This cross member closes the rear of a marking machine's base frame, 1,200 a year, indoors. Datum: machine centre (x), tub floor (z), the member's front face (y, rearward). It holds two guide shafts with 9 mm spigots at x ±116, z 23.5, and two frame bars on M4 screws at x ±126.5, z 55.5. At z 63 it bears the table's rear edge, up to 200 N, on rests 2.5 mm thick, with M3 screws at x ±126.5, y 7, and the rear panel's lid with M3 at x ±100, y 23. M4 screws come up through the floor at x -120, 0 and 120, y 11. A belt motor and pulley pass through its plane between x 23 and 98, up to z 59; their 8 mm plate, which passes too and reaches z 61, takes an M4 screw from above at x 43, y 9.5, and may pull 60 N. A home switch needs two M3 holes at x -5 ±4.5, z 56. 230 V supply leads and earth leads cross between x -95 and -41, z 9 to 36.

Everything here fastens to one of three planes, so a channel open to the rear does the job: a foot on the floor, an upright web and a ledge at 63 mm. I laser-cut it from 2 mm steel, bend it twice and powder coat it. Six holes lie near the upper bend: those for the table, the bars and the switch come within 0.9 to 1.3 mm of its start, where 2 mm sheet wants about 4 mm. Cut to size first, they would be pulled oval by the bending, and the table's nuts would not grip. So I laser-cut them as 2 mm pilots and drill them to 4.2, 4.5 and 3.4 mm after bending.

The motor needs a large gap. Web and foot are cut away from x 20 to 100, and so is the upper bend, but the ledge runs on as a strip 25 mm wide. It still ties the two halves together and takes the motor plate's screw. That hole is 5 mm for an M4, because the bends scatter. The shaft holes are 9.3 mm for the 9 mm spigots.

Floor, table and lid screws go into self-clinching nuts, in 5.4 and 4.2 mm holes, since nobody can hold a loose nut inside the channel. A 58 x 30 mm window with 6 mm corners lets the leads through. Its bare 2 mm edge would chafe the 230 V leads, so it gets snap-on plastic edging no more than 1 mm thick, which leaves 56 x 28 mm for leads that take 54 x 27 mm. Thicker edging would also come too near the blocks on the guide shafts, which stop 2.5 mm in front of the web. The powder coat also parts the member from the earthed tub, so one floor screw has an externally toothed washer under its head that bites through to the tub's steel. The nuts are pressed in before coating and their threads plugged, so that this screw carries the earth on into the member.

The model, in CadQuery, has all holes at their finished size and leaves out the edging and the toothed washer, which are bought:

```python
"""Rear member, in the machine's coordinates: the tub floor is z = 9.5 and the member's front face is y = 104."""

import cadquery as cq

SIDES = (-1, 1)
CLEAR = {3: 3.4, 4: 4.5, 5: 5.5, 6: 6.6}
WIDE = {3: 3.8, 4: 5}  # clearance holes that must take up the scatter of a bend
CLINCH = {3: 4.2, 4: 5.4}  # holes for self-clinching nuts
BASE_Z = 8
BASE_TOP = 74
REAR_Y = 150
SKIN = 1.5
FLOOR_Z = BASE_Z + SKIN
LID_SCREWS = [(s * 100, 127) for s in SIDES]
WEB_T = 2
WEB_TOP = BASE_TOP - SKIN
WEB_REAR = 104
WEB_FOOT = 20
REAR_LEDGE = 30
REAR_FOOT_SCREWS = [(x, WEB_REAR + 11) for x in (-120, 0, 120)]
MOTOR_NOTCH = (20, 100)
WIRE_WINDOW = (-68, 32, 58, 30)  # snap-on edging takes up to 1 mm of it all round
BAR_X = 126.5
BAR_Z = 65
TABLE_W = 268
TABLE_SCREWS = [(s * BAR_X, y) for s in SIDES for y in (-128, 111)]
BELT_OUT = 19
SWITCH_SCREW_PITCH = 9
Y_SHAFT_X = 116
Y_SHAFT_Z = 33
SPIGOT = 9
Y_BELT_X = 28
Y_MOTOR_Y = 118
Y_MOTOR_X = Y_BELT_X + BELT_OUT
PLATE_T = 8
PLATE_TOP_SCREW = -4.5
Y_SWITCH_X = -5
Y_SWITCH_Z = 65.5


def slab(x, y, z):
    return cq.Workplane("XY", origin=(x[0], y[0], z[0])).box(x[1] - x[0], y[1] - y[0], z[1] - z[0], centered=False)


def drill(body, plane, places, d, depth):
    return body.copyWorkplane(plane).pushPoints(places).hole(d, depth)


PLATE_X = Y_MOTOR_X - PLATE_T / 2


def frame_holes(body, web):
    """Holes of a cross member's web for the Y shafts and the frame bars."""
    body = drill(body, web, [(s * Y_SHAFT_X, Y_SHAFT_Z) for s in SIDES], SPIGOT + 0.3, WEB_T)
    return drill(body, web, [(s * BAR_X, BAR_Z) for s in SIDES], CLEAR[4], WEB_T)


x, z, w, h = WIRE_WINDOW
front = cq.Workplane("XZ", origin=(0, WEB_REAR, 0))
top = cq.Workplane("XY", origin=(0, 0, WEB_TOP))
foot = cq.Workplane("XY", origin=(0, 0, FLOOR_Z + WEB_T))

member = (
    cq.Workplane("YZ", origin=(-TABLE_W / 2, 0, 0))
    .polyline([
        (WEB_REAR + REAR_LEDGE, WEB_TOP),
        (WEB_REAR, WEB_TOP),
        (WEB_REAR, FLOOR_Z),
        (WEB_REAR + WEB_FOOT - 2, FLOOR_Z),
        (WEB_REAR + WEB_FOOT - 2, FLOOR_Z + WEB_T),
        (WEB_REAR + WEB_T, FLOOR_Z + WEB_T),
        (WEB_REAR + WEB_T, WEB_TOP - WEB_T),
        (WEB_REAR + REAR_LEDGE, WEB_TOP - WEB_T),
    ])
    .close()
    .extrude(TABLE_W)
    .edges("|X").edges(">>Y[1]").fillet(WEB_T)
    .edges("|X").edges("<Y").fillet(2 * WEB_T)
)
member = member.cut(slab(MOTOR_NOTCH, (WEB_REAR, REAR_Y), (FLOOR_Z, WEB_TOP - 2 * WEB_T)))
member = member.cut(slab(MOTOR_NOTCH, (WEB_REAR, WEB_REAR + 2 * WEB_T + 1), (FLOOR_Z, WEB_TOP)))
window = cq.Workplane("XZ", origin=(x, WEB_REAR, z)).rect(w, h).extrude(-WEB_T).edges("|Y").fillet(6)
member = member.cut(window)
# The bar, switch and table holes lie near the upper bend: 2 mm pilots before bending, drilled to these sizes after it.
member = frame_holes(member, front)
member = drill(member, front, [(Y_SWITCH_X + s * SWITCH_SCREW_PITCH / 2, Y_SWITCH_Z) for s in SIDES], CLEAR[3], WEB_T)
member = drill(member, top, [(x, y) for x, y in TABLE_SCREWS + LID_SCREWS if y > 0], CLINCH[3], WEB_T)
member = drill(member, top, [(PLATE_X, Y_MOTOR_Y + PLATE_TOP_SCREW)], WIDE[4], WEB_T)
member = drill(member, foot, REAR_FOOT_SCREWS, CLINCH[4], WEB_T)

result = member
```
